Design the screw cap for a vented centrifuge filter. Heights are from the tube's rim.

The tube's outside thread is round, 32 mm, 2 mm pitch, three starts, right hand, 0.7 deep, and lies between 2.6 and 10.1 mm below the rim. A sample insert normally rests on the rim with a flange 29.3 mm across and 1.8 thick. A foam disc, 31.3 × 1.0 mm with a 3 mm central hole, must stay in the cap and be squeezed 0.3 mm on that flange. When the insert has been taken out, the same cap must seal on the bare rim, which is 29.5 mm across outside and 27.3 inside.

Air comes up round the flange's edge and has to reach the disc's central hole from behind.

Neighbouring tubes stand 36 mm apart, and the rotor lid is 5.4 mm above the rim. Gloved users want it off in under two turns. It may be splashed with buffer or 70% ethanol. Plan for 300,000 a year.

HDPE is soft enough for the moulding to be pushed off its core without unscrewing: the round thread stretches it by 4.6% and the disc's retaining bead by 3.3%. The bead has a 30° ramp for this.

The cap is 35.4 mm across and 15.5 high, which leaves 0.6 mm between neighbours. Its top is 4.0 mm above the rim, under the lid. The thread's 6 mm lead frees it after 1.4 turns, or 1.7 from the bare rim. The 32 mm bore for the thread runs up to 11.2 mm from the lower edge, so the cap can go 1.8 mm further down onto the bare rim.

A groove about 0.4 wide and 0.4 deep crosses the roof from near the axis and cuts down through the bead. It carries air behind the foam disc to its hole.

On the bare rim the cap as drawn does not seal: the disc's 3 mm hole and this groove lead from inside the tube to the open thread, and filtrate leaks out when the tube is tipped. Before the cap is made, an unpierced disc of closed-cell foam, 30 × 1.0 mm, must be added to the set, to lie on the bare rim under the cap; it covers the rim and passes the 30.4 mm bead.

Thirty-six shallow flutes give gloved fingers a grip; they are drafted and run out at the top, so the cavity pulls straight off.

The model, in build123d:

```python
"""Cap. z = 0 is its lower edge, 11.5 mm below the tube's rim when the insert is in; z points up."""

from math import radians, tan
from build123d import *

THREAD_D = 32
CAP_D, CAP_H, CAP_DRAFT, CROWN_R, BAND_H, BAND_R = 35.4, 15.5, 1, 2, 1.2, 0.4
FLUTES, FLUTE_W, FLUTE_DEEP = 36, 1.6, 0.3
DIMPLE_D, DIMPLE_DEEP = 6, 0.3
CAP_ROOF, LEAD_IN = 1.5, 0.5
LINER_D = 31.3
LINER_T = 1
LINER_PLAY = 0.05
BEAD_D, BEAD_H, BEAD_CREST, BEAD_RAMP = 30.4, 1.8, 0.2, 30  # keeps the liner in the cap; its ramp strips off the core
VENT_D = 3
VENT_GROOVE_W = 0.5
VENT_DEEP = 0.4
BEAD_Z = CAP_H - CAP_ROOF - LINER_T - BEAD_H  # where the cap's thread ends


def slope(angle):
    return tan(radians(angle))


top_r, bore_r = CAP_D / 2 - CAP_H * slope(CAP_DRAFT), THREAD_D / 2
roof, well_r, bead_r = CAP_H - CAP_ROOF, LINER_D / 2 + LINER_PLAY, BEAD_D / 2
crest = roof - LINER_T - (well_r - bead_r) / slope(BEAD_RAMP)
with BuildPart() as flutes:  # they rise from the band and fade out over the crown
    with BuildSketch(Plane.XY.offset(BAND_H)), PolarLocations(top_r, FLUTES):
        Rectangle(2 * CROWN_R, FLUTE_W)
    extrude(amount=CAP_H, taper=-CAP_DRAFT)
    with BuildSketch(Plane.XZ) as floor:
        Polygon((0, 0), (CAP_D / 2 - FLUTE_DEEP, 0), (top_r - FLUTE_DEEP, CAP_H + FLUTE_DEEP / 3), (0, CAP_H + FLUTE_DEEP / 3), align=None)
        fillet(floor.vertices().sort_by_distance((top_r, CAP_H))[0], CROWN_R)
    revolve(axis=Axis.Z, mode=Mode.SUBTRACT)
with BuildPart() as cap:
    with BuildSketch(Plane.XZ) as half:
        with BuildLine():
            Polyline((DIMPLE_D / 2, CAP_H), (top_r, CAP_H), (CAP_D / 2, 0), (bore_r + LEAD_IN, 0), (bore_r, LEAD_IN), (bore_r, BEAD_Z),
                     (bead_r, crest - BEAD_CREST), (bead_r, crest), (well_r, roof - LINER_T), (well_r, roof), (0, roof), (0, CAP_H - DIMPLE_DEEP))
            TangentArc((0, CAP_H - DIMPLE_DEEP), (DIMPLE_D / 2, CAP_H), tangent=(1, 0))
        make_face()
        fillet(half.vertices().sort_by_distance((top_r, CAP_H))[0], CROWN_R)
        fillet([half.vertices().sort_by_distance(corner)[0] for corner in ((CAP_D / 2, 0), (well_r, roof))], BAND_R)
    revolve(axis=Axis.Z)
    add(flutes, mode=Mode.SUBTRACT)
    with BuildSketch(Plane.XY.offset(BEAD_Z).rotated((0, 0, 180 / FLUTES))):  # vent groove, through the bead behind a rib
        with Locations((VENT_D / 4, 0)):
            Rectangle(bore_r, VENT_GROOVE_W, align=(Align.MIN, Align.CENTER))
        Circle(bore_r, mode=Mode.INTERSECT)
    extrude(amount=roof + VENT_DEEP - BEAD_Z, taper=CAP_DRAFT, mode=Mode.SUBTRACT)

result = cap.part
```
